Drive wheels for a lifting robot on warehouse concrete need a tread that grips, lasts and leaves no slack in the drive. Production is 600 a year.

The tread goes on an iron core 55 mm wide. The core's rim has a radius of 73 mm for 8 mm at each side and a raised ridge of 82 mm radius between, with 2 mm rounded corners. The axle runs 90 mm above the floor, and the body's wheel arch leaves room for a radius of 95 mm.

Loads on one wheel are 2.7 kN in an emergency stop, 6.8 kN for a moment on a high sill, and 110 N m of peak torque. Top speed is 2.3 m/s. The robot often turns on the spot, which scrubs the tread sideways. Floors are damp and dirty at times.

I mould polyurethane straight onto the core: TPU of 93 Shore A, injected over a blasted and primed rim. A separate ring would have to be pressed over the ridge and could creep under torque.

The ridge is round, so the bond alone carries the drive's torque: 110 N m puts only about 0.07 MPa on it over the ridge. Sideways, the ridge does the holding. The tread fills the steps on both sides of it, 9 mm deep and 8 wide, so sideways scrub pushes on iron flanks as well as on the bond. Over the ridge the tread is only about 8 mm thick, which keeps it stiff under load and lets heat out into the iron.

The axle's height fixes the radius at 90 mm. I give that only at the middle and let the surface fall by 0.5 toward the shoulders. The wheel then stands first on its centre, and a turn on the spot drags the edges less. The shoulders are rounded at 5 mm so that a joint in the floor does not tear them. Wear life on dirty concrete has to be tested.

The part in build123d (millimetres):

```python
"""Tyre. Polyurethane of 93 Shore A, moulded over the core's bare, blasted and primed rim."""

from build123d import *

WHEEL_D = 180
WHEEL_W = 55
CORE_D = 146
TYRE_T, TYRE_CROWN = 8, 0.5


def near(shapes, *spots):
    """The vertices or edges that lie nearest to the given places."""
    return [min(shapes, key=lambda s: (s.center() - Vector(*p)).length) for p in spots]


def figure(*points):
    """A sketch through (x, y) corners; a third number rounds that corner."""
    with BuildSketch() as sketch:
        with BuildLine():
            Polyline(*[p[:2] for p in points], close=True)
        make_face()
        for x, y, r in (p for p in points if len(p) == 3):
            fillet(near(sketch.vertices(), (x, y)), r)
    return sketch.sketch


def turned(*points):
    """A half section of (radius, z) corners, ready to revolve about z."""
    return Plane.XZ * figure(*points)


def core_outside():
    """The rim's ridge, which the tyre grips from both sides; (radius, z) corners from z = 0 at one side of the wheel to the other."""
    hub, ridge = CORE_D / 2, WHEEL_D / 2 - TYRE_T
    return [(hub, 0), (hub, TYRE_T), (ridge, TYRE_T, 2), (ridge, WHEEL_W - TYRE_T, 2), (hub, WHEEL_W - TYRE_T), (hub, WHEEL_W)]


shoulder = WHEEL_D / 2 - TYRE_CROWN
with BuildPart() as part:
    revolve(turned(*core_outside()[::-1], (shoulder, 0, 5), (WHEEL_D / 2, WHEEL_W / 2), (shoulder, WHEEL_W, 5)))

result = part.part
```
